Stop for a slow vertical slide. The slide runs on two fixed 20 mm shafts, each held at top and bottom by a support block. If a limit switch fails, the slide must meet something soft, 5 mm before the support's face.

- Two stops sit at the top, two at the bottom, each round its shaft and against the support.
- At the top a flat bearing block comes against them.
- At the bottom it is a plate with a 21 mm slot round the shaft, open to one side.
- The stops must stay where they are put, also the upper ones, which nothing holds from below.

The drive can push with 2,000 N, shared by two stops, at 15 mm/s. Expect grease from the shafts. Quantity: 1,600 a year.

At 15 mm/s there is hardly any energy to absorb; the stop has to spread the drive's push. A flat rubber ring does that. NBR is chosen because it withstands grease, and a ring of constant thickness can be cut from sheet with a steel-rule die, which is cheap at 1,600 a year.

The thickness is the 5 mm that the stop position asks. The bore is 19.5 mm on a 20 mm shaft, so the ring grips and the upper ones don't slide down.

The outside is 32 mm, which leaves a 5.5 mm wide band bearing on the slotted plate. At 1,000 N a ring, the pressure is about 2 MPa on the full face and 3.1 MPa on the slotted plate, whose open side carries nothing. How far it squeezes at that load is to be tested.

The model, in CadQuery:

```python
"""Guide buffer."""

import cadquery as cq

BUFFER = 5
BUFFER_RINGS = {16: (15.6, 26), 20: (19.5, 32)}     # bore and outside


def tube(bore, outside, length):
    return cq.Workplane("XY").circle(outside / 2).circle(bore / 2).extrude(length)


result = tube(*BUFFER_RINGS[20], BUFFER)
```
